Design the plate that joins a robot's base to its welded stand. All positions are from the swing axis, x across and y to the rear.

Below, it is welded to five legs of 100 mm square tube, its corners rounded by 12 mm, at (±335, −460), (±335, 345) and (0, 235). Above, the base has eight M20 screws at x = ±265 and ±320, y = ±255; they reach 25 mm below the base's sole. A fitter must get from below at M16 screws on a 256 mm circle and at a grease plug 150 mm from the axis, and must pass a key straight up at (242.5, 0). The stand is also lifted without the arm, by two M16 eye bolts.

The arm tips with 10 kN m, and twists with 41 kN m if it hits its swing stop. 300 a year.

A flat plate of 25 mm S235 does the whole job: the M20 screws find 25 mm of thread in it, 1.25 diameters, so no nuts have to be held inside the stand. The 41 kN m twist comes to about 13 kN on each of the eight screws.

It is 840 × 950 mm, which covers all five legs and leaves at least 5 mm beside them for the weld. A round window of 350 mm opens the middle to the screws and the grease plug, and stays 10 mm clear of the rear middle leg. A separate 40 mm hole lets the key through. The eye bolts sit at (−380, −115) and (380, −115), beyond the base's screws and in line with the bare stand's centre of mass, so it hangs level. Set diagonally, at (−380, −195) and (380, 195), they wouldn't lift it so: the stand weighs about 210 kg, and its centre of mass, near (0, −115), would lie 100 mm off the line between them and only about 145 mm below the sling's hold, so it would hang tilted by about 35° and pull the eyes sideways.

Outline and openings are laser cut. The plate is too large to tumble, so its edges get a 0.5 mm chamfer. The base's holes are drilled and tapped after welding, because the welds pull the plate.

The model, in build123d:

```python
"""Stand top."""

from typing import NamedTuple
from build123d import *

UP = Vector(0, 0, 1)
PITCH = {3: 0.5, 4: 0.7, 5: 0.8, 6: 1, 8: 1.25, 10: 1.5, 12: 1.75, 16: 2, 20: 2.5}
EDGE_BREAK = 0.5


def grid(xs, ys, z=0):
    return [Vector(x, y, z) for x in xs for y in ys]


def both(size):
    return -size, size


class Holes(NamedTuple):
    """Like holes or round seats. They start at spots, on a face that looks along out."""
    spots: list
    out: Vector
    d: float
    depth: float
    kind: str = "drill"  # drill, tap, ream, mill (a recess), seat (a bore that fits) or mouth (only a hole's rim is broken)
    through: bool = False
    head: tuple = ()  # counterbore (d, depth) or countersink (d,)
    lead: float = 0  # lead-in chamfer
    pitch: float = 0  # if not coarse


def tapped(spots, out, d, depth, through=False, pitch=0):
    return Holes(spots, out, d, depth, "tap", through, pitch=pitch)


def mouths(holes, far=False):
    """The broken rims of holes that lie open to the hand: where they start, or at their far end."""
    spots, out = ([p - holes.out * holes.depth for p in holes.spots], -holes.out) if far else (holes.spots, holes.out)
    return Holes(spots, out, holes.d, 2 * EDGE_BREAK, "mouth", lead=EDGE_BREAK)


TOP_T, TOP_X, TOP_Y, TOP_CORNERS = 25, 420, (-550, 400), (70, 30)
BASE_BOLTS = grid((*both(265), *both(320)), both(255))
STAND_EYES = grid(both(380), (-115,))  # in line with the bare stand's centre of mass, so that it hangs level
STAND_WINDOW, KEY_WAY = 350, Vector(242.5, 0)  # under the base: to its screws and its grease outlet, and for a key to the turret's screws
STAND_TOP_HOLES = [tapped(BASE_BOLTS, UP, 20, TOP_T, True), tapped(STAND_EYES, UP, 16, TOP_T, True)]
STAND_TOP_MOUTHS = [mouths(holes, far=True) for holes in STAND_TOP_HOLES]


def rounded(corners, r=0):
    corners = list(corners)
    if sum(a[0] * b[1] - a[1] * b[0] for a, b in zip(corners, corners[1:] + corners[:1])) < 0:
        corners.reverse()
    with BuildSketch() as outline:
        Polygon(*corners, align=None)
        if r:
            fillet(outline.vertices(), r)
    return outline.sketch


def disc(d, at=(0, 0)):
    with BuildSketch() as outline:
        with Locations(at):
            Circle(d / 2)
    return outline.sketch


def revolved(profile, r=0):
    with BuildPart() as solid:
        with BuildSketch(Plane.XZ) as section:
            add(rounded(profile))
            if r:
                fillet([v for v in section.vertices() if v.X > 0], r)
        revolve(axis=Axis.Z)
    return solid.part


def pilot(holes):
    """Diameter and depth of the drill that goes before a tap or reamer."""
    if holes.kind == "tap":
        pitch = holes.pitch or PITCH[holes.d]
        return round((holes.d - pitch) * 10 + 0.01) / 10, holes.depth + (0 if holes.through else 2 * pitch)
    return (round(holes.d - 0.3, 1), holes.depth + (0 if holes.through else 1)) if holes.kind == "ream" else (holes.d, holes.depth)


def cutters(*groups):
    """What the holes take away."""
    solids = []
    for holes in groups:
        r, (core, depth) = holes.d / 2, pilot(holes)
        mouth = [(r + holes.lead, 0), (r, -holes.lead)] if holes.lead else [(r, 0)]
        if len(holes.head) == 2:
            mouth = [(holes.head[0] / 2, 0), (holes.head[0] / 2, -holes.head[1]), (r, -holes.head[1])]
        elif holes.head:
            mouth = [(holes.head[0] / 2, 0), (r, r - holes.head[0] / 2)]
        floor = [(core / 2, -holes.depth), (core / 2, -depth)] if depth > holes.depth else []
        tool = revolved([(0, 0), *mouth, (r, -holes.depth), *floor, (0, -depth)])
        solids += [Plane(spot, z_dir=holes.out).location * tool for spot in holes.spots]
    return solids


def stand_top_outline():
    (y0, y1), (front, rear) = TOP_Y, TOP_CORNERS
    half = [(TOP_X - front, y0), (TOP_X, y0 + front), (TOP_X, y1 - rear), (TOP_X - rear, y1)]
    return rounded(half + [(-x, y) for x, y in half[::-1]], 8) - [disc(STAND_WINDOW), disc(40, KEY_WAY)]


outline = stand_top_outline()
t = -TOP_T
holes = STAND_TOP_HOLES + STAND_TOP_MOUTHS
edge = EDGE_BREAK

with BuildPart() as part:
    extrude(outline, t)
    if edge:
        chamfer(part.edges().filter_by(Plane.XY), edge)
    if holes:
        add(cutters(*holes), mode=Mode.SUBTRACT)

result = part.part
```
